This is the floor of a chip conveyor's trough: short steel chips are scraped along it from a level inlet up to a chute, and it holds the coolant in. Measure y from the trough's tail, z from its underside and x from its centre.

- Side plates stand 224 mm apart. The rounded tail plate ends at y 70.
- Two chains pull the blades. Their pitch line is level at z 17, climbs at 30° from a corner at y 300 (radius 120), and levels out at z 257 from a corner at y 716 (radius 100).
- Blade edges run 13 mm below that line, forwards and sometimes backwards.
- A drain block fills x 90 to 112, y 265 to 350.
- The chute's mouth starts at y 1052; its sides are 221 apart 10 mm below the floor.

Coolant may stand 132 mm deep. A jam presses 620 N onto the chain rails at the upper corner. We build 300 a year.

The blades need the same small gap from tail to chute, and the trough must not leak. One sheet does both, with no seam across the trough after y 70. It is 3 mm S355, laser-cut, with its end folded and both bends rolled.

The top face lies 14 mm below the chains' pitch line, so the blades clear it by 1 mm. At the upper bend its radius is 86, which is 100 − 14. At the lower bend it is 122, tighter than the 134 that would follow the track, and that adds up to 0.4 mm of room in the corner.

Coolant 132 mm deep presses with 0.0013 N/mm². Across 224 mm that gives 0.0013 × 224²/8 ÷ (3²/6) = 5.4 N/mm².

Past y 1062 the sheet turns down 25° for about 25 mm. This spout sheds drips into the chute and leads the blades in when they run backwards. It is 216 wide, to pass between the chute's sides. A notch 22 wide takes the drain block.

The part in OpenSCAD (millimetres):

```openscad
// Floor. Its bends follow the chains' track. The spout sheds drips, and leads the blades in when they run in reverse.

$fn = 360;

SIDES = [-1, 1];
CORNER = 2;
WIDTH = 230;
WALL = 3;
HALF = WIDTH / 2;
INSIDE = HALF - WALL;
HEAD_TOP = 420;
HEAD_FLOOR = 240;
FLOOR_BEND_Y = 305;
FLOOR_ANGLE = 30;
FLOOR_BEND_R = 125;
FLOOR_KNEE_R = 83;
FLOOR_START = 70;
DISCHARGE_Y = 1062;
// the floor's turned-down end
SPOUT = 25;
SPOUT_WIDTH = 216;
SPOUT_ANGLE = 25;
SPOUT_R = 6;
DRAIN_START = 265;
DRAIN_Y = 350;
DRAIN_WIDTH = 22;

function step(point, heading, length) = point + length * [cos(heading), sin(heading)];

// A level, rising and level line, from the tail to the head.
function gooseneck(bend_y, low, angle, high, start, end) =
    [[start, low], [bend_y, low], [bend_y + (high - low) / tan(angle), high], [end, high]];

function headings(points) =
    [for (i = [0 : len(points) - 2])
        let (d = points[i + 1] - points[i]) atan2(d.y, d.x)];

// Points along a bend from one heading to another, gap to the left of a corner rounded to radius r.
function bend(corner, before, after, r, gap) =
    let (
        turn = after - before,
        side = sign(turn),
        centre = step(corner, before + turn / 2 + 90 * side, r / cos(turn / 2)),
        n = ceil($fn * abs(turn) / 360)
    )
    [for (k = [0 : n]) step(centre, before + turn * k / n - 90 * side, r - side * gap)];

// The line with rounded corners that runs gap to the left of the given one.
function beside(points, radii, gap) =
    let (ways = headings(points), last = len(points) - 1)
    [
        step(points[0], ways[0] + 90, gap),
        for (i = [1 : last - 1])
            each bend(points[i], ways[i - 1], ways[i], radii[i - 1], gap),
        step(points[last], ways[last - 1] + 90, gap)
    ];

// Section of bent metal whose faces lie near and far to the left of a line with rounded corners.
module strip(points, radii, near, far) {
    a = beside(points, radii, near);
    b = beside(points, radii, far);
    polygon(concat(a, [for (i = [len(b) - 1 : -1 : 0]) b[i]]));
}

module rounded_rectangle(width, height, r) {
    offset(r) offset(delta = -r)
        translate([-width / 2, 0]) square([width, height]);
}

// the floor's underside along the drain block
DRAIN_LINE = [
    [DRAIN_START, 0],
    [FLOOR_BEND_Y, 0],
    [DRAIN_Y, (DRAIN_Y - FLOOR_BEND_Y) * tan(FLOOR_ANGLE)]
];

underside = gooseneck(FLOOR_BEND_Y, 0, FLOOR_ANGLE, HEAD_FLOOR, FLOOR_START, DISCHARGE_Y);

difference() {
    rotate([90, 0, 90])
        linear_extrude(2 * INSIDE, center = true)
            strip(concat(underside, [step(underside[3], -SPOUT_ANGLE, SPOUT)]),
                  [FLOOR_BEND_R, FLOOR_KNEE_R, SPOUT_R], 0, WALL);

    // the spout is narrower than the floor
    for (side = SIDES)
        translate([side * INSIDE, DISCHARGE_Y - SPOUT_R, 0])
            linear_extrude(HEAD_TOP)
                rounded_rectangle(2 * INSIDE - SPOUT_WIDTH, 2 * SPOUT, CORNER);

    // for the drain block
    translate([INSIDE, 0, 0])
        rotate([90, 0, 90])
            linear_extrude(2 * DRAIN_WIDTH, center = true)
                strip(DRAIN_LINE, [FLOOR_BEND_R], -WALL, 2 * WALL);
}
```
